This is the front of a drone's camera, closing the case round two lenses. Datum: the case's front face, z forward, with x along the tilt axis and y up.

The case is 88 x 68 mm with 21 mm corners; its mouth is about 84.7 x 64.7 mm inside. It has M3 threads at (0, ±27.5). The daylight lens is 30 mm across at x = 21 and ends at z = 11. The thermal lens is 24 mm across at x = -24 and ends at z = 29. Both need protection from knocks at the rim, and an open view.

The camera tilts and rolls about a point 22 mm behind the datum, and nothing may be more than 68 mm from that point. Beside the case, beyond x = ±46, the tilt motor and, opposite it, a trunnion take the space behind z = -1. Keep it light, since the gimbal carries it. 5,000 a year.

The two lenses end 18 mm apart in depth, so a flat front would either bury one or expose the other. I give each its own housing on a hollow die casting with 2 mm front walls. A380 casts all but the screw holes to size, and pins in the die form the lenses' openings. The screw holes and their counterbores have no draft, so they are drilled after casting.

The daylight lens has a round ring, 44 mm across, that ends at z = 12. The thermal lens has a square hood, 35 mm wide with rounded corners, that ends at z = 30. Each lens is thus 1 mm behind its rim. The openings leave 0.4 mm round the lenses and flare outward to keep the view free. The hood's farthest corner is about 67 mm from the turning point.

The flange is 6 mm wider than the case all round, and its back is at z = 0, ahead of the tilt motor. A lip 1.5 mm deep enters the mouth with 0.2 mm of play and places the part. Two M3 screws sit in counterbores.

CAD program (CadQuery, mm):

```python
"""Camera bezel. The bright front: a flange wider than the case, a step, a ring for the daylight lens and a square hood for the thermal lens."""

from math import radians, tan
import cadquery as cq

CLEAR = {3: 3.4, 4: 4.5}
CORE_DRAFT = 1.4
CAMERA_W = 88
CAMERA_H = 68
CAMERA_CORNER = 21
CAMERA_MOUTH = 22
CAMERA_WALL = 2.2
FLANGE_OVER, FLANGE_H, BEZEL_OVER, BEZEL_H, BEZEL_WALL, BEZEL_LIP = 6, 4, 1, 8, 2, 1.5
BEZEL_SCREWS, BEZEL_BOSS_D, BEZEL_SEAT = [(0, -27.5), (0, 27.5)], 6.5, 5.5
DAY_LENS_X, DAY_LENS_D, DAY_RING_D, DAY_RING_H = 21, 30, 44, 4
HEAT_LENS_X, HEAT_LENS_D, HOOD_W, HOOD_CORNER, HOOD_H = -24, 24, 35, 7, 22


def slope(height, angle):
    return height * tan(radians(angle))


def above(z, x=0):
    return cq.Workplane("XY", origin=(x, 0, z))


def rounded(w, h, r):
    return cq.Sketch().rect(w, h).vertices().fillet(r)


def camera_section(z, over=0):
    """The camera's outline at z, so much wider all round. x runs along the tilt axis, y is up and z looks forward."""
    return above(z).placeSketch(
        rounded(CAMERA_W + 2 * over, CAMERA_H + 2 * over, CAMERA_CORNER + over)
    )


def bezel_room():
    """The hollow behind the bezel's flange, step, lens ring and hood."""
    room = camera_section(0, -CAMERA_WALL - 1.1).extrude(BEZEL_H - BEZEL_WALL, taper=4)
    day = (
        above(0, DAY_LENS_X)
        .circle(DAY_RING_D / 2 - 1.5 * BEZEL_WALL)
        .extrude(BEZEL_H + DAY_RING_H - BEZEL_WALL, taper=3)
    )
    inside = HOOD_W - 2 * BEZEL_WALL
    heat = (
        above(0, HEAT_LENS_X)
        .placeSketch(rounded(inside, inside, HOOD_CORNER - BEZEL_WALL))
        .extrude(BEZEL_H + HOOD_H - BEZEL_WALL, taper=2)
    )
    boss_y = BEZEL_SCREWS[1][1] + BEZEL_BOSS_D / 2
    bosses = (
        above(0)
        .pushPoints([(0, boss_y), (0, -boss_y)])
        .slot2D(2 * BEZEL_BOSS_D + 2, BEZEL_BOSS_D + 2, 90)
        .extrude(BEZEL_H, taper=-4)
    )
    return room.union(day).union(heat).cut(bosses)


part = (
    camera_section(0, FLANGE_OVER)
    .extrude(FLANGE_H, taper=3)
    .faces(">Z")
    .edges()
    .chamfer(1)
    .union(camera_section(FLANGE_H, BEZEL_OVER).extrude(BEZEL_H - FLANGE_H, taper=3))
    .faces(">Z")
    .edges()
    .chamfer(1)
)
part = part.union(
    cq.Workplane(
        obj=cq.Solid.makeCone(
            DAY_RING_D / 2, DAY_RING_D / 2 - 1, DAY_RING_H, cq.Vector(DAY_LENS_X, 0, BEZEL_H)
        )
    )
)
hood = (
    above(BEZEL_H, HEAT_LENS_X)
    .placeSketch(rounded(HOOD_W, HOOD_W, HOOD_CORNER))
    .extrude(HOOD_H, taper=2)
)
part = part.union(hood).faces(">Z").edges().chamfer(0.8)

# a lip enters the case
lip = (
    camera_section(0, slope(CAMERA_MOUTH, CORE_DRAFT) - CAMERA_WALL - 0.2)
    .extrude(-BEZEL_LIP, taper=3)
    .cut(camera_section(0, -CAMERA_WALL - 1.1).extrude(-BEZEL_LIP, taper=-3))
    .cut(above(0).rect(2 * BEZEL_BOSS_D, CAMERA_H).extrude(-BEZEL_LIP, taper=-3))
)
part = part.union(lip).cut(bezel_room())

for x, d, high in ((DAY_LENS_X, DAY_LENS_D, DAY_RING_H), (HEAT_LENS_X, HEAT_LENS_D, HOOD_H)):
    opening = cq.Solid.makeCone(
        d / 2 + 0.4, d / 2 + 2, BEZEL_WALL, cq.Vector(x, 0, BEZEL_H + high - BEZEL_WALL)
    )
    part = part.cut(cq.Workplane(obj=opening))

result = (
    part.copyWorkplane(above(BEZEL_H))
    .pushPoints(BEZEL_SCREWS)
    .cboreHole(CLEAR[3], BEZEL_BOSS_D, BEZEL_H - BEZEL_SEAT, BEZEL_H)
)
```
